A tracked pipe crawler carries each of its two tracks on a pair of distance pieces, which set the track's distance from the chassis.

1. Hold the chassis wall and the track's inner face parallel and 38 mm apart.
2. On the common axis the chassis has an M6 thread 12 mm deep. The track has a 6.2 mm hole, through which an M6 screw reaches 9 mm past its inner face.
3. The piece stays on the chassis when the track is taken off.
4. It passes through a window 21 mm wide, whose floor is 10.5 mm below the axis.
5. If one track catches while the crawler is towed, each piece takes 450 N across its axis.
6. Tools reach it only from the side. It lives in sewage and grit.
7. 600 a year.

The window sets the diameter, not the load. Both ends are held square, so 450 N across a 38 mm length bends each end with 450 x 19 = 8.6 N m. A 20 mm round with an M6 hole sees about 11 MPa there, under a tenth of the yield strength of brass. A thinner one would carry the load too, but 20 mm gives the ends a broad seat and still passes the 21 mm window, with 0.5 mm to spare on each side.

It is turned from brass C360, which cuts and taps cleanly and does not rust to its steel screws. Each end is tapped M6, 12 mm deep. One end takes a stud that stays in the chassis, the other takes the track's screw, so removing the track leaves the spacer in place.

A spanner cannot get onto the end, so a 5 mm cross hole takes a bar for tightening. It sits at mid-length, where the bending passes through zero, and 4.5 mm of solid metal separates it from each threaded hole. The ends have 0.8 mm chamfers.

The model, in FreeCAD:

```python
"""Track spacer."""

import FreeCAD as App
import Part
from FreeCAD import Vector

SPACERS = {203: 22, 254: 38, 305: 60, 381: 81}  # length for each pipe size, both in mm
SPACER_D = 20
SPACER_L = SPACERS[254]
SPACER_TAP = 12
TOMMY_D = 5

spacer = Part.makeCylinder(SPACER_D / 2, SPACER_L)
spacer = spacer.makeChamfer(0.8, [e for e in spacer.Edges if isinstance(e.Curve, Part.Circle)])

for z in (0, SPACER_L - SPACER_TAP):
    spacer = spacer.cut(Part.makeCylinder(6 / 2, SPACER_TAP, Vector(0, 0, z)))

# for the bar that tightens it
spacer = spacer.cut(
    Part.makeCylinder(TOMMY_D / 2, 2 * SPACER_D, Vector(-SPACER_D, 0, SPACER_L / 2), Vector(1, 0, 0))
)

result = spacer
Part.show(result)
```
